Cables and air tubes, in a bundle 19 mm across, run up through the hollow shaft of a robot's elbow drive. The shaft spins at up to 5,100 rpm and must never touch them, so a fixed lining is needed between the two. It hangs from a steel bracket whose top face is the datum: a 27.6 mm hole on the axis, and two M4 threads 21 mm to either side of it. The spinning bore is 29 mm across and runs from 7 to 81 mm below that face. Above the bracket, motor sockets leave a gap only 36 mm wide, at right angles to the line of the threads, through which the lining goes in. The elbow twists the bundle by up to 145 degrees each way, partly inside the lining, and the bundle can lean on it with 10 N. One per robot, 600 a year.

Cables rub on this part at every move, so it is turned from acetal, which is slippery and doesn't wear their jackets.

The diameters share out 29 mm. A 27 mm outside leaves 1 mm of air to the spinning bore, and a 22 mm bore leaves the bundle 3 mm to twist in. The wall between is 2.5 mm. If the bundle leans with 10 N on the free lower end, that end moves about 0.05 mm, so it stays clear.

The tube reaches 82 mm below the bracket, 1 mm past the end of the spinning part. Both mouths are eased by 1 mm so that no edge cuts into a cable.

A flange on top, 52 mm across and 4 thick, takes the two M4 screws. A full disc wouldn't pass between the motor sockets, so two flats reduce it to 30 mm in that direction.

CAD program (FreeCAD, mm):

```python
"""J2 sleeve."""

import FreeCAD as App
import Part
from FreeCAD import Vector

CLEARANCE = {3: 3.4, 4: 4.5, 5: 5.5, 6: 6.6, 12: 13.5}
LEAD_IN = 0.5


def pairs(*spots):
    """Each spot and its mirror image."""
    return [(x, way * y) for x, y in spots for way in (1, -1)]


SLEEVE_FLANGE_D, SLEEVE_FLANGE_H, SLEEVE_FLATS, SLEEVE_SCREWS = 52, 4, 30, pairs((0, 21))  # the flats pass the motors' sockets
J2_SLEEVE = (27, 22, 82)


def side(points):
    """A face in the XZ plane through the (x, z) points."""
    return Part.Face(Part.makePolygon([Vector(x, 0, z) for x, z in points + points[:1]]))


def turned(points):
    """Revolves the (radius, z) points about the upright axis."""
    return side(points).revolve(Vector(0, 0, 0), Vector(0, 0, 1), 360)


def posts(spots, d, z0, z1):
    """Upright cylinders at the (x, y) spots."""
    return [Part.makeCylinder(d / 2, z1 - z0, Vector(x, y, z0)) for x, y in spots]


def block(x0, x1, y0, y1, z0, z1):
    return Part.makeBox(x1 - x0, y1 - y0, z1 - z0, Vector(x0, y0, z0))


def sleeve_profile(d, bore, length):
    r, inner = d / 2, bore / 2
    return [(inner + 1, -length), (r - LEAD_IN, -length), (r, LEAD_IN - length), (r, 0), (SLEEVE_FLANGE_D / 2, 0), (SLEEVE_FLANGE_D / 2, SLEEVE_FLANGE_H),
            (inner + 1, SLEEVE_FLANGE_H), (inner, SLEEVE_FLANGE_H - 1), (inner, 1 - length)]


sizes = J2_SLEEVE

tube = turned(sleeve_profile(*sizes))
tube = tube.common(block(-SLEEVE_FLATS / 2, SLEEVE_FLATS / 2, -SLEEVE_FLANGE_D, SLEEVE_FLANGE_D, -sizes[2], SLEEVE_FLANGE_H))
tube = tube.cut(posts(SLEEVE_SCREWS, CLEARANCE[4], 0, SLEEVE_FLANGE_H))

result = tube.removeSplitter()
Part.show(result)
```
